We sense a bump on our robot with inductive switches, and they need something to look at. The whole front moves on slides, 25 mm aft in a bump and 315 mm forward for service. Your part rides on it, one on each side, 240 a year.

From the drive axle (x aft), the centre plane (y outward) and the floor (z), in mm:

- Mounting face: an upright aluminium tongue at y 295.1, with M5 fixings at x -88 and -54, z 600.
- Switches: 12 across, looking straight down from z 626, axis at y 305. Both sides have one at x -90, and one side has a second at x -52.

At rest the part must cover each switch's whole face, with a gap of 1 to 3. The switches' range is 4 on mild steel. A bump must show within 10 mm. The place is damp, and no force acts on the part.

The switches are rated on mild steel; aluminium or austenitic stainless would shorten their range. So I take 1.5 mm S235, laser-cut, bent once and zinc-plated against the damp.

The angle's upright leg lies on the tongue and has two 5.5 mm holes, 34 mm apart. Its top leg is the target, at z 624, which leaves a gap of 2 mm.

The target is 50 mm long, from x -96 to -46. Those are exactly the outer edges of the two switch faces. After 9 mm of bump, four fifths of the front face is bare, so the signal should drop within the 10 mm allowed. The second switch stays covered then, and loses the target only when the front is drawn out.

Across, the target is 18 mm wide. The bend's outer curve ends 3.5 mm from the tongue, just before the switch face begins at 3.9.

If the flag is lost, the switches read a bump, which is the safe way to fail.

CAD program (FreeCAD, mm):

```python
"""Bumper flag. The switches' steel target. Its face at y = 0 lies on the tongue, and its screws are at z = 0."""

import math

import FreeCAD as App
import Part
from FreeCAD import Vector

SIDES = (-1, 1)  # front, rear
RIGHT = Vector(0, 1, 0)
THIN = 1.52
BEND_R = {THIN: 2}
CLEAR = {5: 5.5}
FINE_D = 12
SWITCH_X = -90
HOME_X = -52
FLAG_L = HOME_X - SWITCH_X + FINE_D
FLAG_W = 18
FLAG_RISE = 24
FLAG_SCREWS = 34


def front_view(y, z):
    """A point of the section, with y and z as in the robot, at the flag's low x end."""
    return Vector(-FLAG_L / 2, y, z)


def bent(width, top, bottom, thick):
    """Section of a bent sheet: its outer faces lie at y = 0 and z = top."""
    near_r = BEND_R[thick] + thick
    far_r = BEND_R[thick]
    y, z = near_r, top - near_r  # centre of the bend
    near_mid = near_r * math.sqrt(0.5)
    far_mid = far_r * math.sqrt(0.5)

    near_top = front_view(y, top)
    near_side = front_view(0, z)
    far_top = front_view(y, top - thick)
    far_side = front_view(thick, z)
    edges = [
        Part.LineSegment(front_view(width, top), near_top).toShape(),
        Part.Arc(near_top, front_view(y - near_mid, z + near_mid), near_side).toShape(),
        Part.LineSegment(near_side, front_view(0, bottom)).toShape(),
        Part.LineSegment(front_view(0, bottom), front_view(thick, bottom)).toShape(),
        Part.LineSegment(front_view(thick, bottom), far_side).toShape(),
        Part.Arc(far_side, front_view(y - far_mid, z + far_mid), far_top).toShape(),
        Part.LineSegment(far_top, front_view(width, top - thick)).toShape(),
        Part.LineSegment(front_view(width, top - thick), front_view(width, top)).toShape(),
    ]
    return Part.Face(Part.Wire(edges))


def drill(piece, d, *places, depth=12):
    """Holes in the piece, along y and depth to both sides of each place."""
    for place in places:
        piece = piece.cut(Part.makeCylinder(d / 2, 2 * depth, place - RIGHT * depth, RIGHT))
    return piece


flag = bent(FLAG_W, FLAG_RISE, -10, THIN).extrude(Vector(FLAG_L, 0, 0))
corners = [e for e in flag.Edges if abs(e.CenterOfMass.z + 10) < 0.01 and abs(e.Length - THIN) < 0.01]
flag = flag.makeFillet(4, corners)
flag = drill(flag, CLEAR[5], *[Vector(side * FLAG_SCREWS / 2, 0, 0) for side in SIDES])

result = flag
Part.show(result)
```
